Sliding half of a hedge-shear handle, between its lock and its grip. All positions in mm from the front end.

- An oval inner tube, 26 x 16.2, slides inside on separate plastic guides.
- A 5 mm lock pin drops through the top flat at 7.5. A 3 mm pin in the back flat at 8 holds the lock's housing.
- A 4 mm stop pin stands out of the inner tube's back. It lies at 265 with the handle short and at 150 fully extended; it must keep the tubes from parting, yet leave the working load to the lock pin, which has 0.2 of play each way.
- The grip covers everything from 146 on and is held by a 4 mm pin across the width at 291.
- Bending 9 N·m; 300 N along the handle.
- Visible, handled, wet. 120,000 pieces yearly.

The section is constant, so this is an aluminium extrusion, sawn to 297 mm, drilled, slotted and black anodised. An oval of 31 x 21 mm with 1.5 mm walls leaves a 28 x 18 mm bore, about 1 mm clear of the inner tube on each side for the guides. Its section modulus is about 817 mm³, so 9 N·m gives 11 MPa, and 6063-T6 is strong enough.

The stop pin runs in a slot in the back flat, with its end centres at 150 and 265 mm. The slot is 4.8 mm wide for the 4 mm pin and is cut in one pass. Its ends lie 0.4 mm beyond the end settings, more than the lock pin's play, so the lock pin takes the load first. The whole slot lies under the grip.

The lock pin's hole is 5.2 mm and goes through the top wall only. Two shallow flutes run along each broad side.

The part in OpenSCAD (millimetres):

```openscad
// Outer tube.

$fn = 96;

STROKE = 115;
OUTER = [31, 21];
TUBE_WALL = 1.5;
OUTER_FLUTES = [-6, 6];
FLUTE_W = 2;
FLUTE_DEPTH = 0.4;
HOUSING_AT = 85;
AXLE_AT = 118;
CROSS_PIN_AT = 380;
SEAT_AT = 386;
PLUG_L = 12;
PLUG_GAP = 2;
PLUG_PIN_AT = 10;
STOP_SLOT_W = 4.8;
LIP = 4;
PEG_AT = 12;
PEG_D = 3;
LATCH_ARM = 21.5;
LATCH_HOLE = 5.2;
CROSS_PIN = [4, 40];
PLUG_AT = CROSS_PIN_AT - CROSS_PIN[0] / 2 - PLUG_GAP - PLUG_L;
OUTER_AT = HOUSING_AT + LIP;
OUTER_L = SEAT_AT - OUTER_AT;
LATCH_AT = AXLE_AT - LATCH_ARM;
STOP_SLOT = [for (y = [STROKE, 0]) PLUG_AT - PLUG_PIN_AT - OUTER_AT - y]; // the middles of its round ends

function grown(size, by) = [size[0] + 2 * by, size[1] + 2 * by];

module slot(size) {
    hull()
        for (side = [1, -1])
            translate([side * (size[0] - size[1]) / 2, 0])
                circle(d = size[1]);
}

module fluted_tube(size, flutes, length) {
    rotate([-90, 0, 0])
        linear_extrude(length)
            difference() {
                slot(size);
                slot(grown(size, -TUBE_WALL));
                for (x = flutes, side = [1, -1])
                    translate([x, side * ((size[1] + FLUTE_W) / 2 - FLUTE_DEPTH)])
                        circle(d = FLUTE_W);
            }
}

module latch_hole() {
    translate([0, LATCH_AT - OUTER_AT, 0])
        cylinder(d = LATCH_HOLE, h = OUTER[1]);
}

module cross_pin_hole() {
    translate([0, CROSS_PIN_AT - OUTER_AT, 0])
        rotate([0, 90, 0])
            cylinder(d = CROSS_PIN[0], h = 2 * OUTER[0], center = true);
}

module peg_hole() {
    translate([0, PEG_AT - LIP, -OUTER[1]])
        cylinder(d = PEG_D, h = OUTER[1]);
}

module stop_slot() {
    hull()
        for (y = STOP_SLOT)
            translate([0, y, -OUTER[1]])
                cylinder(d = STOP_SLOT_W, h = OUTER[1]);
}

difference() {
    fluted_tube(OUTER, OUTER_FLUTES, OUTER_L);
    latch_hole();
    cross_pin_hole();
    peg_hole();
    stop_slot();
}
```
